The air distributor on a glove's wrist is a closed gallery in two halves, and this is the half that faces the arm. Its mate's rim lies in the plane y = 0: a band 8.4 mm wide whose centre line is level at z = 12.2 from x = -20 to 20, then drops to (±31, 4.5). The mate's walls are 1.3 mm thick. Ribs of the surrounding cover stand at y = -3.15 and back this half up. At (-31, 4.5) it takes the supply hose, 6 x 4 mm, and at (31, 4.5) a soft tube, 6 x 3.5 mm; both leave toward -y. Air reaches 0.12 N/mm², with vacuum in turn. A snagged hose pulls straight back with 30 N. The joint between the halves must be airtight for life, on 20,000 sets a year.

A lasting airtight joint all round an arched rim suits an ultrasonic weld, so the half is injection moulded in ABS. A ridge 0.4 mm high runs round its rim and melts to make the weld. Inside it a tapered tongue reaches 0.6 mm into the mate with 0.1 mm of play; it lines up the halves.

The tray's rear face ends close to the cover's ribs, so that they take the hose's pull. The weld melts the 0.4 mm ridge and brings the half forward by about as much, so the rear face and the barbs' roots are moulded at y = -3.4 and end at about y = -3, some 0.15 mm from the ribs. Moulded at y = -3, the face would end some 0.55 mm from them, and the pull would come on the weld first. The welded gallery is held back against the ribs while its front half is cemented to the cover, which takes up the last 0.15 mm. The tray's rear wall is 1.3 mm thick.

Hose and tube push onto barbs 5.5 mm long. The crest of 4.95 mm grips both bores, and the tip of 3.4 mm enters even the smaller one. The stem is 4.5 mm with a bore of about 2.6 mm at its root, so 30 N gives about 30 / 10.5 = 2.9 N/mm². The bore widens slightly inward, so that its core pin draws out toward the rim.

The model, in build123d:

```python
"""Manifold back."""

import math
from collections import namedtuple
from build123d import *

BARB_LONG, BARB_AT, AIR_BORE = 5.5, 2.5, 2.5  # a barb's length, its crest's distance from its root, and its bore
Barb, BARB_NOSE = namedtuple("Barb", "stem crest shoulder tip"), 0.7  # the nose, from shoulder to tip, leads into the tube's bore
UNIT_BARB = Barb(4.1, 4.6, 4.2, 3.2)
COVER_TOP = 18
COVER_T = 1.6
GALLERY_D, GALLERY_T, GALLERY_Y = 8.4, 1.3, (-3, 0, 3)  # back, weld and front of the core
GALLERY_Z = COVER_TOP - COVER_T - GALLERY_D / 2
END_PORT, MID_PORT, SHOULDER = (31, 4.5), (6.5, GALLERY_Z), (20, GALLERY_Z)
OUTLETS = {"little": (-END_PORT[0], END_PORT[1]), "ring": (-MID_PORT[0], MID_PORT[1]), "middle": MID_PORT, "index": END_PORT}
REAR_PORTS = (OUTLETS["little"], OUTLETS["index"])  # for the hose and the thumb's tube
TONGUE, TONGUE_PLAY, TONGUE_LEAD = (1.2, 0.6), 0.1, 10  # thick and high, its play a side and its lead-in: it locates the halves
RIDGE = 0.4  # the back half's energy director, drawn as moulded: the ultrasonic weld melts it and shuts the gap
BRANCH_BORE = 3.5  # the digits' tubes are 6 x 3.5
CORE_BARB = Barb(4.5, 4.95, 4.4, BRANCH_BORE - 0.1)  # thicker than the others, for ABS; its tip enters the tube's bore


def turned(profile):
    """A round body about X, from points (x, diameter)."""
    with BuildPart() as body:
        with BuildSketch():
            Polygon(*[(x, d / 2) for x, d in profile], align=None)
        revolve(axis=Axis.X)
    return body.part


def barb_profile(root, way=1, size=UNIT_BARB):
    """A barb from its root to its tip."""
    return [(root + way * x, d) for x, d in ((0, size.stem), (BARB_AT, size.stem), (BARB_AT, size.crest), (BARB_LONG - BARB_NOSE, size.shoulder), (BARB_LONG, size.tip))]


def mirrored(points):
    return [(-x, v) for x, v in points[::-1]] + points


def gallery(grow, y):
    """The outline of the arched air gallery, seen from the wrist."""
    line = mirrored([SHOULDER, END_PORT])
    with BuildSketch(Plane.XZ.offset(-y)) as outline:
        for a, b in zip(line, line[1:]):
            SlotCenterPoint((Vector(a) + Vector(b)) / 2, b, GALLERY_D + 2 * grow)
    return outline.sketch


def gallery_room(face, ports):
    """The air in one half of the core, from the weld to the tips of its barbs. The back half's wall carries the tongue."""
    weld = GALLERY_Y[1]
    way = Vector(0, math.copysign(1, face - weld), 0)
    with BuildPart() as room:
        extrude(gallery(-GALLERY_T - TONGUE[0] * (face < weld), weld), amount=abs(face - weld) - GALLERY_T, dir=way)
        add([Solid.make_cone(AIR_BORE / 2 + 0.09, AIR_BORE / 2, abs(face - weld) + BARB_LONG, Plane((x, weld, z), z_dir=way)) for x, z in ports])
    return room.part


def core_half(rim, face, ports):
    """Half of the core: a tray from its rim to its face, with barbs on that face"""
    way = Vector(0, face - rim, 0)
    nipple = turned([(0, 0), *barb_profile(0, size=CORE_BARB), (BARB_LONG, 0)])
    with BuildPart() as half:
        extrude(gallery(0, rim), amount=way.length, dir=way)
        with Locations(*[Plane((x, face, z), x_dir=way, z_dir=(0, 0, 1)) for x, z in ports]):
            add(nipple)
        add(gallery_room(face, ports), mode=Mode.SUBTRACT)
    return half.part


rim = GALLERY_Y[1] - RIDGE
with BuildPart() as half:
    for inset, taper, mode in ((RIDGE / 2, 30, Mode.ADD), (2 * RIDGE, -30, Mode.SUBTRACT)):
        extrude(gallery(-inset, rim), amount=-RIDGE, taper=taper, mode=mode)
    add(core_half(rim, GALLERY_Y[0] - RIDGE, REAR_PORTS))  # the weld brings its face forward to GALLERY_Y[0]
    with BuildPart():
        extrude(gallery(-GALLERY_T - TONGUE_PLAY, rim), amount=-RIDGE - TONGUE[1], taper=TONGUE_LEAD)
        extrude(gallery(-GALLERY_T - TONGUE[0], rim), amount=-RIDGE - TONGUE[1], mode=Mode.SUBTRACT)

result = half.part
```
